Closes the filler of a drone's 10 L pesticide tank. It is opened at every refill, with wet gloves, and must not leak when the aircraft tilts or lands at 2 g.

Heights are from the neck's rim, up positive. The neck has a male thread 80 x 3 from −0.5 to −17, a 68 mm bore, and a flange at −22. A flat rubber seal, 68 x 81 x 3, lies on the rim, which is flat only from 73 to 76 mm across, and should be squeezed to 2.5. It must stay in the cap when this is off.

A bought vent valve snaps into a 6 mm hole in a 2.5 mm wall, and lets in air as the tank empties. It needs to be near the middle. Nothing else stands within 50 mm of the neck's axis, up to +80. We use 1,500 a year, outdoors.

Polypropylene resists the spray and turns easily on a plastic neck. It must be a UV-stabilised grade, because plain polypropylene turns brittle in the sun and would crack. I mould the blank and cut the 80 x 3 thread on a lathe, which saves an unscrewing mould at this quantity.

The threaded skirt is 18 mm deep, so with the seal squeezed it ends 15.5 mm below the rim, clear of the neck's flange. Between the thread and the top is a relief 81 mm across. The seal fits it and is caught behind the thread, so it comes away with the cap.

A second skirt outside the first brings the cap to 94 mm. It gives the hand a larger rim without a thick wall that would sink and warp. Two upright wings, 10 mm high and running from 10 to 38 mm off the axis, let a gloved hand turn it. They leave the middle free for the vent's 6 mm hole. The top is 2.5 mm thick, as the vent requires.

The part in FreeCAD (millimetres):

```python
"""Filler cap. z = 0 is the underside of its top. The inner skirt has the thread 80 x 3."""

import math
import FreeCAD as App
import Part
from FreeCAD import Vector

DRAFT = 1
WALL = 2.5
FILLER_D = 80
FILLER_CAP_D = 94
NECK_PITCH = 3
CAP_SKIRT = 18
CAP_LAND = 0.3
CAP_RELIEF = 6.5
CAP_RELIEF_DEPTH = 0.5
CAP_WING = (10, 38, 10)
SLOPE = math.tan(math.radians(DRAFT))


def outline(x0, x1, y0, y1, radius, inset=0.0, z=0.0):
    """An anticlockwise rectangle with rounded corners, moved in by inset, as a wire at height z."""
    centres = [
        Vector(x0 + radius, y0 + radius, z),
        Vector(x1 - radius, y0 + radius, z),
        Vector(x1 - radius, y1 - radius, z),
        Vector(x0 + radius, y1 - radius, z),
    ]
    arcs, edges = [], []
    for k, centre in enumerate(centres):
        angles = [math.radians(180 + 90 * k + a) for a in (0, 45, 90)]
        arcs.append([centre + Vector(math.cos(a), math.sin(a), 0) * (radius - inset) for a in angles])
    for arc, following in zip(arcs, arcs[1:] + arcs[:1]):
        edges += [Part.Arc(*arc).toShape(), Part.LineSegment(arc[2], following[0]).toShape()]
    return Part.Wire(edges)


def drafted(x0, x1, y0, y1, radius, z0, z1):
    """The rounded rectangle at z0, drawn to z1 with its walls leaning in by DRAFT."""
    lean = abs(z1 - z0) * SLOPE
    return Part.makeLoft([outline(x0, x1, y0, y1, radius, 0, z0), outline(x0, x1, y0, y1, radius, lean, z1)], True, True)


def cap_bore(d, threaded):
    """A cap's inside from its floor to its mouth, after or before thread and relief are cut."""
    core, relief = d / 2 - 0.55 * NECK_PITCH, d / 2 + CAP_RELIEF_DEPTH
    return [(core, 0), (core, -CAP_LAND), (relief, -CAP_LAND), (relief, -CAP_RELIEF), (d / 2, -CAP_RELIEF), (d / 2, -CAP_SKIRT)] if threaded else [(core, 0), (core + 0.6 * SLOPE * CAP_SKIRT, -CAP_SKIRT)]


threaded = True

r, outer = FILLER_D / 2, FILLER_CAP_D / 2
profile = [(3, 0), *cap_bore(FILLER_D, threaded), (r + 2.15, -CAP_SKIRT), (r + 2.4, 0), (outer - 2.6, 0), (outer - 2, -CAP_SKIRT), (outer, -CAP_SKIRT), (outer - 0.5, WALL), (3, WALL)]
points = [Vector(x, 0, z) for x, z in profile]
cap = Part.Face(Part.makePolygon(points + points[:1])).revolve(Vector(0, 0, 0), Vector(0, 0, 1), 360)
rim = [e for e in cap.Edges if isinstance(e.Curve, Part.Circle) and abs(e.Curve.Radius - (outer - 0.5)) < 1e-4]
cap = cap.makeFillet(2, rim)

wing = drafted(*CAP_WING[:2], -1.3, 1.3, 1.2, WALL, WALL + CAP_WING[2])
cap = cap.fuse([wing, wing.rotated(Vector(0, 0, 0), Vector(0, 0, 1), 180)]).removeSplitter()

result = cap
Part.show(result)
```
